A servo motor's reflective code disc, 18 mm across, 0.3 thick and with an 8 mm bore, has to turn true on the shaft's end at 4,000 rpm, and this part carries it. Measured from the disc's face away from the reader, the shaft's stub of 4.98 mm starts at a shoulder 4.6 mm ahead and ends 0.4 mm behind, and the fixed reader begins 1.05 mm behind, with its track at radius 7.2. The disc's distance from the reader must be settable within 0.03 mm at assembly, whatever the shaft's length tolerance; 12,000 a year.

If the disc runs off centre, the encoder reads a false angle once a turn. So the bore, the disc's seat and its pilot are all turned in one chucking, in aluminium 6061-T6, which cuts cleanly and adds little inertia.

The pilot is 7.97 mm for the disc's 8 mm bore. It is 0.7 mm high: more than the disc's 0.3, and 0.35 mm short of the reader. The seat is 13 mm across, so it backs the disc up to just inside the track.

The body is 4 mm long where the shaft offers 4.6. That leaves 0.6 mm to the shoulder, so a gauge, not the shaft's shoulder, can set the height while the bond cures. The 5 mm bore leaves 0.02 mm for retaining compound on the stub, over about 4 mm of length. Lead-ins of 0.3 mm ease the shaft and the disc on.

The part in build123d (millimetres):

```python
"""Encoder hub. z = 0 is its end toward the shaft's shoulder, and z runs toward the reader; the disc's seat, from which the brief measures, is at z = 4."""

from build123d import *

LEAD_IN = 0.3
STUB_D = 5
DISC_BORE, HUB_D, HUB_L, HUB_PILOT_L = 8, 13, 4, 0.7
HUB_PILOT_D = DISC_BORE - 0.03


def rounded(corners):
    """A face through corners (x, y, radius)."""
    with BuildSketch() as face:
        Polygon([c[:2] for c in corners], align=None)
        for x, y, radius in corners:
            if radius:
                fillet(face.vertices().sort_by_distance((x, y, 0))[0], radius)
    return face.sketch


def revolved(profile):
    """A ring through points (radius, z), or (radius, z, rounding)."""
    with BuildPart() as ring:
        with BuildSketch(Plane.XZ):
            add(rounded([(*corner, 0)[:3] for corner in profile]))
        revolve(axis=Axis.Z)
    return ring.part


bore, r, pilot, end = STUB_D / 2, HUB_D / 2, HUB_PILOT_D / 2, HUB_L + HUB_PILOT_L

result = revolved([(bore + LEAD_IN, 0), (r, 0), (r, HUB_L), (pilot, HUB_L), (pilot, end - LEAD_IN), (pilot - LEAD_IN, end), (bore, end), (bore, LEAD_IN)])
```
